- Visible side cover of a ball launcher's cabinet. It hides and guards the feed motor, its sensor and their leads.
- Datum: x outward from the body's side face, y rearward from the lift tube, z from the floor.
- Body face: y −246 to 132, z 70.5 to 289; top corners rounded 42 mm in front and 16 mm behind.
- Motor: gearbox 58 × 40, standing out 33 mm, shaft at y −106, z 235, 18 mm from the gearbox's upper end. A 31.5 mm can, its axis 16.5 mm out, runs from it down and forward at 233°, ending 95 mm from the shaft.
- Four M4 cap screws, heads 7 mm across, enter from this side and pass through the body to the opposite cover: (y, z) = (−212, 232), (66, 232), (−32, 116), (−200, 140). Round each, the body has a locating ring of 12.4 mm bore.
- Knocks from feet and tables; mains parts lie behind the body wall.
- 3,000 a year.

The cover's size and its stepped, rounded shape suit moulding. ABS takes paint well, and the flame-retardant grade fits a cover next to mains parts.

The skin is 2.5 mm. It rises in two rounded tiers to a flat panel 39 mm out, so its inside stands at 36.5 mm and clears the motor's can, which stands out 32.3 mm, by 4.2 mm. A round boss over the shaft rises 4 mm more; the whole gearbox lies under it, with 7.5 mm to spare. The sides of tiers and panel lean 2 to 3° for the mould, and the steps stiffen what would otherwise be a large flat sheet.

Heads on the panel would show, and the screws would have to be longer. I sink them instead in four deep wells, 8.2 to 8.6 mm wide at the mouth, whose floors lie 2.5 mm from the body. The screws then clamp floor against body and don't bend the skin. The outsides of the same wells taper to 12.2 mm and drop into the body's rings, so they also locate the cover.

The part in CadQuery (millimetres):

```python
"""Far cover. x is the brief's y, and y its z; z runs outward from the cabinet's middle plane, with the body's side face at 29. Side 1 is this cover, -1 the opposite one."""

import math
import cadquery as cq

SKIN = 2.5
RIB_DRAFT = 0.6
COVE = 1.2
CLEAR_4 = 4.5
WELL_D = 8
CASTOR_H = 61
BASE_T = 9.53
BASE_TOP = CASTOR_H + BASE_T
BODY_HALF, BODY_FRONT, BODY_REAR, BODY_TOP = 29, -246, 132, 289
BODY_FRONT_R, BODY_REAR_R = 42, 16
FEED = (-106, 235)  # the motor shaft's axis, under the round boss
COVER_SCREWS = [(-212, 232), (66, 232), (-32, 116), (-200, 140)]
COVER_BOSS = 13
TIER_1, TIER_2, TIER_INSET, TIER_EDGE = 41, 48, 8, 5
PANEL_DEPTH = 68  # the far cover, deeper for the feed motor
PANEL = [(-278, 95, 58), (122, 95, 9), (122, 263, 9), (-157, 263, 16)]
DOOR_R = 53.5


def rounded(corners, inset, z):
    """The outline inside corners (x, y, radius), taken anticlockwise, with its sides moved in by inset."""
    outline = cq.Workplane("XY", origin=(0, 0, z))
    for i, (x, y, size) in enumerate(corners):
        corner = cq.Vector(x, y)
        before = cq.Vector(*corners[i - 1][:2])
        after = cq.Vector(*corners[(i + 1) % len(corners)][:2])
        u, v = (corner - before).normalized(), (after - corner).normalized()
        centre = corner + cq.Vector(-u.y - v.y, u.x + v.x) * (size / (1 + u.dot(v)))
        p, q = cq.Vector(u.y, -u.x), cq.Vector(v.y, -v.x)
        start, middle, end = (centre + n * (size - inset) for n in (p, (p + q).normalized(), q))
        outline = outline.lineTo(start.x, start.y) if i else outline.moveTo(start.x, start.y)
        outline = outline.threePointArc((middle.x, middle.y), (end.x, end.y))
    return outline.close()


def drawn(outline, height, draft, edge):
    """An outline drawn upward, narrowing by the draft, with a radius on its far edge."""
    return outline.extrude(height, taper=draft).faces(">Z").edges().fillet(edge)


def pegs(d, z0, z1):
    """Bosses, or the pins that leave holes, at the cover screws: d across at z0, narrowing down to z1."""
    length = z0 - z1
    tip = d / 2 - length * math.tan(math.radians(RIB_DRAFT))
    cone = cq.Solid.makeCone(tip, d / 2, length)
    return (
        cq.Workplane("XY", origin=(0, 0, z1))
        .pushPoints(COVER_SCREWS)
        .eachpoint(lambda loc: cone.moved(loc), True)
    )


def join(body, other, cove):
    """Two bodies made one, with a cove along the line where they meet."""
    def meeting(edge):
        point = cq.Vertex.makeVertex(*edge.positionAt(0.5).toTuple())
        return all(solid.val().distance(point) < 1e-3 for solid in (body, other))

    return body.union(other).edges().filter(meeting).fillet(cove)


def cover_skin(inset=0):
    """Two rounded tiers, the raised four-sided panel and the round boss."""
    foot, edge = BODY_HALF - bool(inset), TIER_EDGE - inset
    tier = [
        (BODY_FRONT + TIER_INSET, BASE_TOP + 3, 6),
        (BODY_REAR - 4, BASE_TOP + 3, 6),
        (BODY_REAR - 4, BODY_TOP - TIER_INSET, 12),
        (BODY_FRONT + TIER_INSET, BODY_TOP - TIER_INSET, BODY_FRONT_R - TIER_INSET),
    ]
    first = [
        (BODY_FRONT, BASE_TOP, 8),
        (BODY_REAR, BASE_TOP, 8),
        (BODY_REAR, BODY_TOP, BODY_REAR_R),
        (BODY_FRONT, BODY_TOP, BODY_FRONT_R),
    ]
    skin = drawn(rounded(first, inset + 0.5, foot), TIER_1 - inset - foot, 2, edge)
    for outline, depth, draft in ((tier, TIER_2, 2), (PANEL, PANEL_DEPTH, 3)):
        step = drawn(rounded(outline, inset, foot), depth - inset - foot, draft, edge)
        skin = join(skin, step, COVE + inset)
    top = PANEL_DEPTH + 4 - inset
    boss = (
        cq.Workplane("XZ", origin=(*FEED, 0))
        .polyline([(0, foot), (DOOR_R + 0.42 - inset, foot), (DOOR_R - inset, top), (0, top)])
        .close()
        .revolve(360, (0, 0), (0, 1))
        .faces(">Z").edges().fillet(edge)
    )
    return skin.union(boss)


middle = cover_skin(SKIN / 2)
cover = cover_skin().cut(cover_skin(SKIN))
cover = join(cover, middle.intersect(pegs(COVER_BOSS, PANEL_DEPTH, BODY_HALF)), COVE)
cover = cover.cut(pegs(WELL_D + 0.6, PANEL_DEPTH + 1, BODY_HALF + SKIN))
cover = cover.cut(
    cq.Workplane("XY", origin=(0, 0, BODY_HALF - 1))
    .pushPoints(COVER_SCREWS)
    .circle(CLEAR_4 / 2)
    .extrude(5)
)

result = cover
```
